Four thin switch leads leave the side of an upright motor slide and run on to a circuit board. A snagged lead must not pull at the switches' soldered terminals.

Datum: the flat side face of the slide's base, midway between two M3 threads.
- M3 threads at x = ±12 mm, through a 10 mm wall.
- The side face reaches from 10 mm on one side of the threads' line (y = -10) to 9 mm on the other (y = 9).
- The leads, 1 mm across each, arrive over the edge at y = -10 and leave over the same edge.
- They must lie against the side face and bend no tighter than 4 mm in radius.
- Fitted with M3 x 16 cap screws, and removable when a switch is changed.
- Light hand tugs only; indoor use.
- Two a year.

The leads enter and leave at the same edge, so they can make a half turn on the way. At friction 0.3 a half turn cuts a tug to about 40 percent, without pinching the insulation. That 40 percent would still reach the soldered terminals, so the groove alone would miss the need. When the block is fitted, a 2.5 mm cable tie is therefore drawn tight round the four leads just outside the groove, on the switches' side, with some slack left between it and the switches. Its head is about 4.5 mm across and cannot enter the 2.6 mm groove, so it stops the leads there. The tie is bought, so the model below has only the block.

The turn is a U-shaped groove in the face that lies on the base. The base closes it, so no lid is needed, and two screws free the leads from it. To change a switch, the tie is cut too, and a new one is drawn round the leads afterwards. The groove is 2.6 mm wide and deep, room for four 1 mm leads two by two. Its middle runs at a 5 mm radius, so its inner wall is at 3.7 mm and the leads' own centres stay above 4 mm.

The block is 33 x 18 x 17 mm. Heads sunk 7 mm leave 10 mm under them, and the M3 x 16 screws reach 6 mm into the wall.

Printed PETG suits two a year. It is printed with the groove downward: the groove's roof is a bridge of only 2.6 mm, and the seats under the screw heads face up, so nothing needs support. With the groove upward, those seats would hang 1.3 mm all round.

The model, in OpenSCAD:

```openscad
// Cleat.

$fn = 96;
eps = 0.01;

CLEARANCE = 3.4;  // M3
COUNTERBORE = 6;

STAGE_FOOT_T = 6;
CLEAT_L = 33;
CLEAT_D = 17;
CLEAT_H = 18;
CLEAT_PITCH = 24;
CLEAT_Z = 16;
CLEAT_WAY = 2.6;
CLEAT_TURN = 5;
CLEAT_R = 1.5;
SCREW_SEAT = 10;

module outline() {
    translate([-CLEAT_L / 2, STAGE_FOOT_T - CLEAT_Z])
        offset(r = CLEAT_R) offset(delta = -CLEAT_R)
            square([CLEAT_L, CLEAT_H]);
}

module slot(length, width) {
    hull()
        for (y = [-length, 0])
            translate([0, y]) circle(d = width);
}

module groove() {
    difference() {
        slot(CLEAT_H, 2 * CLEAT_TURN + CLEAT_WAY);
        slot(CLEAT_H, 2 * CLEAT_TURN - CLEAT_WAY);
    }
}

module screw_hole() {
    translate([0, 0, -eps])
        cylinder(d = CLEARANCE, h = CLEAT_D + 2 * eps);
    translate([0, 0, SCREW_SEAT])
        cylinder(d = COUNTERBORE, h = CLEAT_D - SCREW_SEAT + eps);
}

difference() {
    linear_extrude(CLEAT_D) outline();

    // the switch leads take a turn in this groove; a cable tie round them at its mouth keeps the rest of a tug from the switches
    translate([0, 0, -eps])
        linear_extrude(CLEAT_WAY + eps) groove();

    // Screw holes
    for (x = [-CLEAT_PITCH / 2, CLEAT_PITCH / 2])
        translate([x, 0, 0]) screw_hole();
}
```
